A conveyor roller's free end turns on a 6203 bearing, and this fixed piece links that bearing to the carriage's side plate, which stands 7 mm outside the roller's end cap and has a plain hole for an M8 screw. From the cap's face inward, the cap has a 21 mm hole down to 8 mm, the bearing's 17 mm bore lies from 9 to 21 mm, and behind it come an 18 mm long spring (18.5 mm inside), a 1 mm washer and a DIN 471 17 x 1 circlip. Loose, it may stand out only 3 mm so that the roller drops between the plates; the screw then draws it out 4 mm against the plate at 20 N·m, while a 15 mm spanner up to 5.5 mm thick holds it. It carries up to 1,000 N at the bearing, lets the warm tube grow 0.5 mm, and must keep out dust and not rust; 10,000 a year.

Drawing it out means that it must slide, so the journal is 16.98 mm, 0.02 mm under the bearing's bore, and greased. I turn it from 303, which cuts and taps freely, mill the flats, tumble and passivate it.

A 20.4 mm collar from 3 to 9 mm rests on the bearing when loose. Drawn out 4 mm, it still fills 5 mm of the cap's hole with a 0.3 mm gap against dust. The flats, 15 mm apart and 6 mm long, then lie in front of the cap, where the spanner reaches them.

The load acts 22 mm from the plate: 22,000 / 430 = 51 MPa at the flats, with the hole taken off. The M8 thread is 16 mm deep, and the drill goes 21 mm so that the tap has room. The circlip groove, 16.2 mm across and 1.1 mm wide, lies behind the bearing, where there is no bending.

The model, in OpenSCAD:

```openscad
// Tail stub.

$fn = 96;

EDGE = 0.3;
RING_PLAY = 0.02;
STUB_D = 17;  // 6203
BEARING_W = 12;
STUB_CLIP = [16.2, 1, 2.3, 3.8, 1.7, 3.3];
CLIP_PLAY = 0.1;
TAIL_SHIM = [17, 24, 1];
TAIL_BEARING_Z = 9;
STUB_OUT = 3;
STUB_FLATS = 15;
STUB_THREAD = 8;
STUB_TAP_L = 16;
STUB_DRILL = 6.8;
STUB_FLOOR = 18;
STUB_COLLAR_D = 20.4;
STUB_COLLAR_Z = 3;
STUB_END = 44;
SPRING_L = 18;
TAIL_CLIP_Z = TAIL_BEARING_Z + BEARING_W;
TAIL_SHIM_Z = TAIL_CLIP_Z + SPRING_L;
STUB_CLIP_Z = TAIL_SHIM_Z + TAIL_SHIM[2];

function clip_groove(clip, z) = [clip[0], z, z + clip[1] + CLIP_PLAY];

STUB_GROOVE = clip_groove(STUB_CLIP, STUB_CLIP_Z - CLIP_PLAY);
eps = 0.01;

module bore(d, start, end) {
    translate([0, 0, start - eps])
        cylinder(d = d, h = end - start + eps);
}

module flats(turns, reach, start, end) {
    for (turn = turns)
        rotate(turn)
            translate([reach, -reach, start])
                cube([reach, 2 * reach, end - start]);
}

// The outer end, with its flats; it runs a little into the collar
module drive_end() {
    r = STUB_D / 2;
    top = STUB_COLLAR_Z + eps;
    difference() {
        rotate_extrude()
            polygon([
                [0, -STUB_OUT],
                [r - EDGE, -STUB_OUT],
                [r, -STUB_OUT + EDGE],
                [r, top],
                [0, top]
            ]);
        flats([0, 180], STUB_FLATS / 2, -STUB_OUT - eps, top + eps);
    }
}

module collar_and_shaft() {
    collar_r = STUB_COLLAR_D / 2;
    r = (STUB_D - RING_PLAY) / 2;
    groove_r = STUB_GROOVE[0] / 2;
    rotate_extrude()
        polygon([
            [0, STUB_COLLAR_Z],
            [collar_r, STUB_COLLAR_Z],  // makes a gap seal in the cap's hole
            [collar_r, TAIL_BEARING_Z],
            [r, TAIL_BEARING_Z],  // greased, and slides in the 6203
            [r, STUB_GROOVE[1]],
            [groove_r, STUB_GROOVE[1]],
            [groove_r, STUB_GROOVE[2]],
            [r, STUB_GROOVE[2]],
            [r, STUB_END - EDGE],
            [r - EDGE, STUB_END],
            [0, STUB_END]
        ]);
}

module stub() {
    difference() {
        union() {
            drive_end();
            collar_and_shaft();
        }
        bore(STUB_THREAD, -STUB_OUT, STUB_TAP_L - STUB_OUT);  // M8, ISO 261
        bore(STUB_DRILL, -STUB_OUT, STUB_FLOOR);
    }
}

stub();
```
